Inside a servo motor, two plug sockets hang on the winding's leads and stick through a window in a cast bulkhead. Your part holds both sockets there and shuts the window round them. It is pushed in from the rear, over the sockets, after the bulkhead is in place.

Datum: motor axis and the bulkhead's front face, z rearward. The bulkhead is 4 mm thick. The window spans radii 25 to 37 and angles 78° to 138°, has corners of 2 mm radius, and opens rearward by 5° a side.

Both sockets are centred at radius 30.8. One is 14.6 x 7 mm at 120°, the other 7.5 x 5.5 at 90°, long sides across the radius, corners of 1 mm radius. Collars 0.5 mm proud stand before z = 0 and behind z = 5.5.

Plugs are pushed in and pulled out by hand from the rear. Allow for 125 °C. Quantity: 8,000 a year.

The part has to stretch over two collars and then grip, at 125 °C, so it is moulded in silicone.

The body stands 0.5 mm over the window all round and follows its 5° flanks. Pushing it in from the rear wedges it tight. A rim 1.5 mm high, 1.6 over the window's front outline, stops it on the bulkhead's rear face, so pushing in a plug cannot drive it through.

Body and rim together are 5.5 mm, exactly the space between the sockets' collars. The collars thus pass the plugs' push and pull into the rubber. Against a pull only the wedged fit holds it in the window, which is to be tested.

The two holes are 14.2 x 6.6 and 7.1 x 5.1 mm, 0.2 under the sockets on each side. The mould parts at the rim, the widest place, and the two tapers release from there.

The model, in build123d:

```python
"""Lead grommet."""

import math
from functools import cache
from build123d import *

STEEP_DRAFT = 5
ROOM_BLEND = 2
BULKHEAD_T = 4
WINDOW = (25, 37, 78, 138)  # the sockets of the stator's leads pass it: two radii and two angles
GROMMET_GRIP, GROMMET_RIM, GROMMET_RIM_T = 0.5, 1.6, 1.5  # how far body and rim stand over the window, and the rim's height
SOCKET_SQUEEZE = 0.2  # a side, by the grommet's holes
PHASE_PLUG = {"ways": 3, "pitch": 4.2, "section": (12.6, 5), "socket": 20, "plug": 16, "in": 9, "pin": 1.2, "barrel": 2.2, "angle": 120}
PTC_PLUG = {"ways": 2, "pitch": 2.5, "section": (5.5, 3.5), "socket": 14, "plug": 11, "in": 6, "pin": 0.6, "barrel": 1.4, "angle": 90}
LEAD_R = 30.8  # of both sockets, in the grommet
SOCKET_WALL = 1


def polar(r, degrees):
    return r * math.cos(math.radians(degrees)), r * math.sin(math.radians(degrees))


def lifted(sketch, z):
    return sketch.moved(Pos(0, 0, z))


def arc_slot(inner, outer, start, stop, blend):
    with BuildSketch() as slot:
        with BuildLine():
            CenterArc((0, 0), outer, start, stop - start)
            CenterArc((0, 0), inner, start, stop - start)
            Line(polar(inner, start), polar(outer, start))
            Line(polar(inner, stop), polar(outer, stop))
        make_face()
        if blend:
            fillet(slot.vertices(), blend)
    return slot.sketch


def window_section(grow):
    inner, outer, start, stop = WINDOW
    wider = math.degrees(2 * grow / (inner + outer))
    return arc_slot(inner - grow, outer + grow, start - wider, stop + wider, ROOM_BLEND + grow)


@cache
def make_grommet():
    """Goes in from the rear, over both sockets: it holds them and shuts the window. z = 0 is the bulkhead's front face."""
    with BuildPart() as grommet:
        extrude(window_section(GROMMET_GRIP), amount=BULKHEAD_T, dir=(0, 0, 1), taper=-STEEP_DRAFT)
        extrude(lifted(window_section(GROMMET_RIM), BULKHEAD_T), amount=GROMMET_RIM_T, dir=(0, 0, 1), taper=STEEP_DRAFT)
        with BuildSketch():
            for plug in (PHASE_PLUG, PTC_PLUG):
                with Locations(plug_place(plug)):
                    add(socket_section(plug, -SOCKET_SQUEEZE))
        extrude(amount=BULKHEAD_T + GROMMET_RIM_T, mode=Mode.SUBTRACT)
    return grommet.part


def plug_place(plug):
    return Rot(0, 0, plug["angle"] - 90) * Pos(0, LEAD_R)


def socket_section(plug, grow=0):
    wall = SOCKET_WALL + grow
    with BuildSketch() as section:
        RectangleRounded(*(size + 2 * wall for size in plug["section"]), wall)
    return section.sketch


result = make_grommet()
```
